This part is the fourth wall of a fan carrier and holds its blind-mate plug. Datum: outer face x = 0, plug direction +x, carrier centre at y = z = 0.

- Plug: bought, body 7.4 (y) x 13.4 (z), centred at z = 46. It is pushed in from outside and must float 1 mm each way. Its ears bear on the outer face up to 10 from its centre; its wings spring out behind a 2 mm panel.
- Mating force: 40 N toward -x.
- Shell behind: two legs at |y| = 10 to 15 bear on the back, with lugs from z = 50.5 to 57.5 that locate this part. A floor supports it at z = -62.1 to -60.5.
- Guards at both edges: backs at y = ±23, with ledges there facing outward, 0.8 deep from x = 0.2, in windows 18.9 long at z = 0 and ±51.
- The guards' rims stand 2.3 proud of the outer face; only the plug may pass them.
- Flame class V-0, air to 60 °C. Quantity: 100,000 a year.

The plug sets most of this plate. Its opening is 9.4 x 15.4, the body plus 1 mm all round, and the wall is 2 thick to suit the wings. A notch runs up from the opening.

The 40 N arrive at the ears, so ribs 1.3 thick and 2.8 deep frame the opening behind. The upright ones stand just inside the shell's legs, and the load has only a short way to go. Two windows of 7 x 7 take the lugs.

PC-ABS V0 lets the edges spring. Six hooks, three to an edge, carry barbs that stand 0.9 out and catch the guards' ledges with 0.7 of bite. The barbs are only 8 long, and the outer ones sit at z = ±47, clear of the stiff corners, so that wall and rim can give.

It is injection moulded in a straight pull, parted at the outer face with an edge gate at the foot. A low V-shaped rib, 0.9 high, lies under the plug.

The part in CadQuery (millimetres):

```python
"""Plug plate. Its outer face lies on x = 0."""

import cadquery as cq

WIDTH, DEPTH, HEIGHT = 136, 50, 128
WALL = 2
PLAY = 0.2
RIM_SIDE = 2.1
RIM_TOP = 1.8
SIDE_X = WIDTH / 2 - RIM_SIDE - PLAY  # outer face of both side walls
SIDE_Y = DEPTH / 2 - WALL - PLAY  # their edges, behind the guards
FLOOR_Z = HEIGHT / 2 - RIM_TOP - 0.1
HOOK_PITCH = 51
HOOK_L = 18.5
BARB = 0.9
BARB_PITCH, BARB_L = 47, 8  # barbs stand clear of the stiff corners, so that wall and rim can give
TONGUE_W = 30
LUG_Y, LUG_Z, LUG_WINDOW = 13.3, 54, 7
RIB = 1.3  # thickness of the ribs on the plate's back
PLUG_Z = 46
PLUG_W = 7.4
PLUG_H = 13.4
FLOAT = 1
EAR_Z = 10


def hooks():
    """The six snap hooks on the plate's edges, drawn about the carrier's centre; rubber mounts between fan and guards keep the guards' ledges against their barbs."""
    catch, tip = DEPTH / 2 - WALL, DEPTH / 2 - PLAY
    x, y = SIDE_X - (WALL - PLAY) / 2, (SIDE_Y - 1 + tip) / 2
    row = (
        cq.Workplane("XY")
        .pushPoints([(x, y, k * HOOK_PITCH) for k in (-1, 0, 1)])
        .box(WALL - PLAY, tip - SIDE_Y + 1, HOOK_L)
    )
    for k in (-1, 0, 1):
        row = row.union(
            cq.Workplane("XY", origin=(0, 0, k * BARB_PITCH))
            .polyline([(SIDE_X, catch), (SIDE_X + BARB, catch), (SIDE_X + BARB, catch + 0.2), (SIDE_X, tip)])
            .close()
            .extrude(BARB_L / 2, both=True)
        )
    return row.mirror("XZ", union=True)


tongue_h = HEIGHT / 2 - 0.3
plate = (
    cq.Workplane("YZ")
    .rect(2 * SIDE_Y, 2 * FLOOR_Z)
    .extrude(-WALL)
    .union(cq.Workplane("YZ").center(0, tongue_h / 2).rect(TONGUE_W, tongue_h).extrude(-WALL))
)

# ribs that frame the plug and take its mating force
apart, rung = 2 * LUG_Y - LUG_WINDOW - RIB, LUG_Z + 5
back = cq.Workplane("ZY", origin=(-WALL, 0, 0))
for z, y, length, width in (
    (0, -apart / 2, 2 * rung + RIB, RIB),
    (0, apart / 2, 2 * rung + RIB, RIB),
    (rung, 0, RIB, apart),
    (PLUG_Z - EAR_Z - 1, 0, RIB, apart),
):
    plate = plate.union(back.moveTo(z, y).rect(length, width).extrude(2.8, taper=1))

plate = (
    plate.cut(
        cq.Workplane("YZ")
        .center(0, PLUG_Z)
        .rect(PLUG_W + 2 * FLOAT, PLUG_H + 2 * FLOAT)
        .extrude(-WALL)
    )
    .cut(  # notch over the plug
        cq.Workplane("YZ")
        .center(0, PLUG_Z + (EAR_Z + 1.7) / 2)
        .rect(7, EAR_Z + 1.7)
        .extrude(-WALL)
    )
    .cut(
        cq.Workplane("YZ")
        .pushPoints([(-LUG_Y, LUG_Z), (LUG_Y, LUG_Z)])
        .rect(LUG_WINDOW, LUG_WINDOW)
        .extrude(-WALL)
    )
    .union(  # V rib under the plug
        cq.Workplane("YZ", origin=(0, 0, PLUG_Z - 16.5))
        .polyline([(-1, 0), (1, 0), (8, 5), (6, 5), (0, 1.2), (-6, 5), (-8, 5)])
        .close()
        .extrude(BARB)
    )
    .union(hooks().translate((-SIDE_X, 0, 0)))
)

result = plate
```
